In a small cyclone, wet hydrogen spins round a 50 mm bore and throws its water at the wall. Your part takes the dry gas from the middle and leads it up through the roof to a suction port 16 mm wide.

Count downward from the roof's upper face. The roof is 16 mm thick, with an 18 mm hole on the cyclone's axis. A purge hole opens in the wall from 46 mm, and the wet gas enters from 62 mm; stay above both. On top of the roof is a round chamber, 36 mm across and 10 mm high, whose centre lies 7 mm off your axis. Water creeping along the ceiling must not get into the outlet. The tube must not work loose through vibration, and nobody will reach it again. The gas is at up to 80 °C. Housing: anodised aluminium.

Water on the ceiling has to drip off before it reaches the outlet, so the tube hangs 24 mm below the roof and ends at 40 mm, above the purge hole and the inlet. Its bore is 15 mm, 177 mm², close to the suction port's 201 mm².

It is held by a press fit. A knurled length of 14 mm under the collar measures 18.06 mm for the 18 mm hole. Below that the tube is 17.4 mm across, so it drops through the hole freely before the press begins. A collar 21 mm across and 1.5 mm thick stops it at the right depth. With the 7 mm offset the collar reaches 17.5 mm from the chamber's centre, just inside its 18 mm radius.

All of this is round, so it is turned, knurled, drilled and parted off from 6061 bar. It expands like the housing.

The part in CadQuery (millimetres):

```python
"""Dip tube."""

import cadquery as cq

DIP_TUBE_D = 18
DIP_TUBE_BORE = 15

# (radius, height) of the outside, closed round a plain bore
DIP_TUBE = [
    (8.7, -40),
    (8.7, -15),
    (DIP_TUBE_D / 2 + 0.03, -14),
    (DIP_TUBE_D / 2 + 0.03, 0),
    (10.5, 0),
    (10.5, 1.5),
]
profile = [*DIP_TUBE, (DIP_TUBE_BORE / 2, 1.5), (DIP_TUBE_BORE / 2, -40)]

result = (
    cq.Workplane("XZ")
    .polyline(profile)
    .close()
    .revolve(360, (0, 0, 0), (0, 1, 0))
)
```
